Water samples stand in an incubator on pull-out trays, through which air rises from below. Design the tray, for 1,600 a year and without special press tools.

- It carries 150 N, spread out: bottles of 70 mm diameter or 90 mm dishes.
- It slides on two level ledges with 543 mm clear between them. Guides beside them stand 584 mm apart.
- At the front end of each ledge an ear, level with its top, reaches inward until 495 mm is left between the two. The ears' rear faces are 266 mm in front of the tray's middle when it is in its usual place.
- The tray must pull out at least 230 mm and stop against the ears, yet come right out when lifted.
- Above the ledges 23 mm is free, up to the roofs of the notches in the rack.
- It is autoclaved at 121 °C and meets water and 70% ethanol.

The tray is a pan 580 mm square, folded from 1 mm stainless 304, which leaves 2 mm of play at each guide. The front and rear rims carry the load from ledge to ledge. With the tray's own 28 N, and the floor left out, they see 178 x 543 / 8 / 2 = 6,000 N mm each. A rim 18 mm high has 1 x 18² / 6 = 54 mm³, so the stress is 112 MPa, against a yield of about 210 MPa.

Under each side a lug 16 mm long and 2.5 mm deep is pressed out of the floor, so it needs no weld. It runs 3.5 mm inside the ledge and meets the ear after 263 mm. The rims leave 5 mm under the notches' roofs, enough to lift the lugs over the ears.

For the air there are 257 holes of 10 mm, 20,000 mm² in all, small enough for any bottle or dish to stand on. A turret punch makes holes and lugs with small tools. Electropolishing then removes the burrs.

The model, in CadQuery:

```python
"""Tray. A lug under each side meets the ledge's ear; lifted at the front, the tray passes and comes out."""

import cadquery as cq

T = 1  # the usual folded sheet; inside radii are one thickness
TRAY = 580
TRAY_H = 18
TRAY_HOLE, TRAY_GRID, TRAY_COUNT = 10, (37, 56), (14, 10)
LUG, LUG_X = (16, 6, 2.5), 260


def channel(plane, width, height):
    """Section of folded sheet."""
    return (
        cq.Workplane(plane)
        .moveTo(-width / 2, height)
        .lineTo(-width / 2, 2 * T)
        .tangentArcPoint((2 * T, -2 * T))
        .lineTo(width / 2 - 2 * T, 0)
        .tangentArcPoint((2 * T, 2 * T))
        .lineTo(width / 2, height)
        .lineTo(width / 2 - T, height)
        .lineTo(width / 2 - T, 2 * T)
        .tangentArcPoint((-T, -T))
        .lineTo(-width / 2 + 2 * T, T)
        .tangentArcPoint((-T, T))
        .lineTo(-width / 2 + T, height)
        .close()
    )


def pan(length, width, height):
    """A sheet with four rims folded up."""
    part = channel("XZ", length, height).extrude(width / 2 - 2 * T, both=True)
    return part.union(channel("YZ", width, height).extrude(length / 2 - 2 * T, both=True))


def perforated_pan():
    tray = pan(TRAY, TRAY, TRAY_H)
    for less in (0, 1):
        holes = (
            cq.Workplane("XY")
            .rarray(*TRAY_GRID, TRAY_COUNT[0] - less, TRAY_COUNT[1] - less)
            .circle(TRAY_HOLE / 2)
            .extrude(T)
        )
        tray = tray.cut(holes)
    return tray


length, width, height = LUG
bridge = [(-length / 2, 0), (height - length / 2, -height), (length / 2 - height, -height), (length / 2, 0)]
lug = (
    cq.Workplane("XZ")
    .polyline(bridge + [(x, z + T) for x, z in bridge[::-1]])
    .close()
    .extrude(width / 2, both=True)
)

tray = perforated_pan().cut(
    cq.Workplane("XY").pushPoints([(-LUG_X, 0), (LUG_X, 0)]).rect(length, width).extrude(T)
)
for x in (-LUG_X, LUG_X):
    tray = tray.union(lug.translate((x, 0, 0)))

result = tray
```
